- Joins two upright plates of a belt drive and lines them up, so that a bearing in the far plate sits on the gearbox's axis.
- The plates are 10 mm thick, with their facing sides 89 mm apart.
- Each plate has a seat 10 mm across and 4.5 mm deep, 50 mm to either side of the shaft, with a 6.6 mm hole through for an M6 screw from outside.
- Pulley flanges of 60 mm turn on the shaft. When a belt is changed, its 5.3 mm thickness must slide lengthwise between them and the stay.
- If the plates' floor screws slip, belt pull puts 0.9 kN across each stay.
- Dry, inside a closed body. 1,000 a year.

Alignment comes from the ends. Each has a 9.98 mm spigot, 4 mm long, that doweled into its seat leaves 0.5 mm at the bottom, so the shoulders set the 89 mm and not the spigots.

The body is 16 mm hexagon bar. A spanner holds it while the M6 screw is tightened, with no flats to mill. Even with a corner towards the pulley, 50 - 30 - 9.2 leaves 10.8 mm, so the belt passes with about 5 mm to spare.

If both ends stay clamped, 0.9 kN bends the bar with 0.9 x 44.5 = 40 N m. On 426 mm³ that is 94 MPa, easy for plain steel. Strength therefore doesn't choose the grade. At 1,000 a year, with two turned and tapped ends each, machining time does, hence free-cutting 11SMnPb30, zinc-plated.

The M6 threads are 16 mm deep, so they reach well past the spigot, where only 2 mm of wall surrounds them.

The model, in CadQuery:

```python
"""Plate stay. Its spigots dowel the two plates together, and so put the outboard bearing on the gearbox's axis."""

import math

import cadquery as cq

SLIP = 0.02
LEAD_IN = 0.5
MOTOR_FACE = 92
CHEEK_T = 10
OUTER_CHEEK = 191
STAY_FLATS = 16
STAY_THREAD = 16
SPIGOT_D = 10
SPIGOT_L = 4
STAY_L = OUTER_CHEEK - MOTOR_FACE - CHEEK_T
THREADS = {3: 0.5, 4: 0.7, 5: 0.8, 6: 1, 8: 1.25}  # metric coarse pitches


def tap_depths(size, depth):
    """Core drill, and the depth that it is drilled to, for a blind metric thread."""
    pitch = THREADS[size]
    return round(size - pitch, 1), depth + 4 * pitch


def tapped(body, face, size, depth):
    """Blind thread, going in at the middle of an end face."""
    core, drilled = tap_depths(size, depth)
    return body.faces(face).workplane(origin=(0, 0, 0)).cboreHole(core, size, depth, drilled)


spigots = (
    cq.Workplane("XY", origin=(0, 0, -SPIGOT_L))
    .circle((SPIGOT_D - SLIP) / 2)
    .extrude(STAY_L + 2 * SPIGOT_L)
    .faces("<Z or >Z")
    .edges()
    .chamfer(LEAD_IN)
)
stay = cq.Workplane("XY").polygon(6, STAY_FLATS / math.cos(math.pi / 6)).extrude(STAY_L).union(spigots)
stay = tapped(stay, "<Z", 6, STAY_THREAD)
stay = tapped(stay, ">Z", 6, STAY_THREAD)

result = stay
```
